Design the positive electrode of a wound 3.7 V lithium-ion cell. It should give about 3,000 mAh (2,700 is the minimum) and carry 3 A, in carbonate electrolyte at up to 4.35 V.

Angles run from the start of winding, heights from the roll's mid-height.

- Core: 3.6 mm across. The winder must hold the web by one closed turn.
- Anode: 54.5 mm wide, 0.17 mm thick, lying outside your web from 60° to 6,660°. It takes 5.5 mAh per cm² of face and needs at least 5% in hand. It must pass your active area by 0.5 mm at each edge and about 4 mm at each end.
- Separators: two, 0.016 mm each.
- Finished roll: at most 17.2 mm across.
- Aluminium tab: 3 mm wide, 0.1 mm thick, on the foil's inner face at 2,610°, from the top edge to 17.05 mm below mid-height. Its 4 mm tape ends 0.5 mm lower.

We need 5 million a year.

Capacity comes from coated area, and the anode limits where coat may lie. I use aluminium foil, which survives the positive potential, coated on both faces with nickel-rich lithium oxide, then calendered, slit and wound.

- **Width:** 53.5 mm leaves the anode 0.5 mm at each edge.
- **Coat:** it runs from 540° to 6,630°. Anode lies on both sides only from 420°, and the extra 120° gives the 4 mm overlap. The length is 558 mm; two faces, less the tab's patch, make 594 cm².
- **Loading:** 594 x 5.05 mAh/cm² = 3,000 mAh, and the anode keeps 9% in hand.
- **Thickness:** 0.16 mm, with 0.015 mm of foil. Each coat is 0.0725 mm, so it must hold about 700 mAh/cm³, hence the nickel-rich oxide.
- **Start:** the first one and a half turns carry no coat, and the first is closed for the winder. Bare aluminium there would face the anode from 60° through a single 0.016 mm separator, and a short there would be the hottest in the cell. So the web starts as 0.015 mm polypropylene film, up to 450°, where the foil butts against it. From 360° to the coat, 0.025 mm polyimide tape covers both faces over the full width: it joins film to foil and insulates the 3.4 mm of foil before the coat. With both tapes the lead is 0.065 mm thick, within the coated web's 0.16 mm, so the roll doesn't grow.
- **Tab patch:** 4 x 44.3 mm is bare on both faces, because the tab welds to foil and not to oxide.

CAD program (FreeCAD, mm):

```python
"""Cathode. It starts as insulating film; the coat begins where there is anode on both sides, and ends before the anode does."""

import math
import FreeCAD as App
import Part
from FreeCAD import Vector

CAN_R = 9  # cell 18650: 18.0 to 18.6 over the sleeve
PET = 0.2
STRIP_W, STRIP_T = 3, 0.1  # the tab
TAPE_W = 4
CATHODE_T, ANODE_T, SEPARATOR_T = 0.16, 0.17, 0.016
FOIL_T = 0.015  # also the film that the web starts with
LEAD_TAPE_T = 0.025  # on both faces, from the second turn up to the coat; it joins film to foil at 450 degrees
CATHODE_W = 53.5
ROLL_H = 55.5
HALF_TURNS = 37
SEPARATOR_LEAD, ANODE_LEAD, OVERRUN = 60, 120, 30  # degrees: separators pass the anode, and it the cathode's coat by 4 at each end
TAB_TURN = 7
TAB_LAP = 45
CORE_D = 3.6
PITCH = CATHODE_T + ANODE_T + 2 * SEPARATOR_T
ROLL_ARC, FIRST_R = 180 * HALF_TURNS, CORE_D / 2 + FOIL_T
HALF = STRIP_T / 2
TAB_R = FIRST_R + TAB_TURN * PITCH - CATHODE_T / 2


def spiral(radius, start, end):
    """One side of a web wound from one angle to another, in half circles about two centres."""
    arcs = []
    for k in range(math.floor(start / 180), math.ceil(end / 180)):
        first, last = max(start, 180 * k), min(end, 180 * (k + 1))
        centre = Vector(0, -(k % 2) * PITCH / 2, 0)
        angle = first % 360 - 90
        arcs.append(Part.makeCircle(radius + k * PITCH / 2, centre, Vector(0, 0, 1), angle, angle + last - first))
    return arcs


def start_of(edge):
    return edge.valueAt(edge.FirstParameter)


def end_of(edge):
    return edge.valueAt(edge.LastParameter)


def bare_patch(inner_r, outer_r):
    """Room for the tab and its tape on one face of the foil, open at the top."""
    height = TAB_LAP + (TAPE_W - STRIP_W) / 2
    base = Vector(0, 0, ROLL_H / 2 + PET - height)
    ring = Part.makeCylinder(outer_r, height, base).cut(Part.makeCylinder(inner_r, height, base))
    return ring.common(Part.makeBox(CAN_R, TAPE_W, height, base - Vector(0, TAPE_W / 2, 0)))


# Polypropylene film, its two joining tapes, and aluminium foil with two coats of nickel-rich lithium oxide as one web
coat_start = SEPARATOR_LEAD + 360 + ANODE_LEAD
coat_end = ROLL_ARC - OVERRUN

# the film's first turn is closed for the winder; the web leaves it at this point
core_r, shift = CORE_D / 2, PITCH / 2
leave_y = (core_r**2 + 2 * core_r * shift - FIRST_R**2) / (2 * shift)
ring_angle = 180 - math.degrees(math.asin(leave_y / FIRST_R))
leave = 270 - math.degrees(math.asin((leave_y + shift) / (core_r + shift)))

first_turn = Part.makeCircle(FIRST_R, Vector(0, 0, 0), Vector(0, 0, 1), ring_angle, 450)
outside = spiral(FIRST_R, 180, coat_end)
film_inside = spiral(core_r, leave, 360)
tape_inside = spiral(core_r - 2 * LEAD_TAPE_T, 360, coat_start)
coat_inside = spiral(FIRST_R - CATHODE_T, coat_start, coat_end)
outline = [first_turn] + outside
outline.append(Part.makeLine(end_of(outside[-1]), end_of(coat_inside[-1])))
outline += coat_inside[::-1]
outline.append(Part.makeLine(start_of(coat_inside[0]), end_of(tape_inside[-1])))
outline += tape_inside[::-1]
outline.append(Part.makeLine(start_of(tape_inside[0]), end_of(film_inside[-1])))
outline += film_inside[::-1]

cathode = Part.Face(Part.Wire(outline)).extrude(Vector(0, 0, CATHODE_W))
cathode.translate(Vector(0, 0, -CATHODE_W / 2))
cathode = cathode.cut(Part.makeCylinder(core_r, CATHODE_W + 2, Vector(0, 0, -CATHODE_W / 2 - 1)))

# bare patch for the tab and its tape; the foil runs through behind the tab
reach = CATHODE_T / 2 + SEPARATOR_T
cathode = cathode.cut(bare_patch(TAB_R - reach, TAB_R + HALF))
cathode = cathode.cut(bare_patch(TAB_R + HALF + FOIL_T, TAB_R + reach))

result = cathode
Part.show(result)
```
